When a cylinder's slider reaches its set end position, it runs against a bolt. Your part passes that blow through the slider's plastic end cover to a steel key behind it; the cover itself must carry none.

Datum: the key's face, and the axis of your part at the key's mid-height, 6 mm from the slider's centreline. The key is 8 mm high. The cover lies on the same plane and is 6 mm thick. The bolt's flat tip is 5.6 mm across, on your axis. There is room for 6 mm toward the centreline, where a second stopper stands for a shock absorber, and 5.5 mm outward.

I estimate the blow at 5.5 kN, repeated at every stroke. The cover should keep the part in place with no screw. 40,000 a year, with protection against rust.

5.5 kN on the bolt's tip is 5,500 / 24.6 = 223 MPa, again and again. That calls for hardened steel, so I take C45 at 42 HRC, nickel plated. The shape is a short shank with a wider foot, which a header forms quickly with little waste, and 40,000 a year pays for its tools.

The shank is 8 x 8 mm, as high as the key, with 1 mm corners. At 63 mm² it carries the blow at 87 MPa. It is 6 mm long in all and ends level with the cover's front, so the bolt meets steel.

The foot is 10.5 mm wide and 2 mm thick. It stands flat on the key, and the cover traps it from the front. It is wider only sideways, within the 5.5 mm available outward and clear of the second stopper. The square shape also keeps it from turning in its window.

The part in FreeCAD (millimetres):

```python
"""Stopper. z from the key. It reaches through the end cover, so that the stop bolt's blow passes through steel alone."""

import FreeCAD as App
import Part
from FreeCAD import Vector

SLIDER_L = 110
YOKE_L = 98
CAP_T = (SLIDER_L - YOKE_L) / 2
STOPPER_W = 8
STOPPER_R = 1
STOPPER_FOOT_L = 10.5
STOPPER_FOOT_T = 2


def rounded_block(width, bottom, top):
    block = Part.makeBox(width, STOPPER_W, top - bottom, Vector(-width / 2, -STOPPER_W / 2, bottom))
    upright = [e for e in block.Edges if abs(e.Vertexes[0].Z - e.Vertexes[1].Z) > 0.001]
    return block.makeFillet(STOPPER_R, upright)


foot = rounded_block(STOPPER_FOOT_L, 0, STOPPER_FOOT_T)
stem = rounded_block(STOPPER_W, STOPPER_FOOT_T, CAP_T)
stopper = foot.fuse(stem).removeSplitter()

result = stopper
Part.show(result)
```
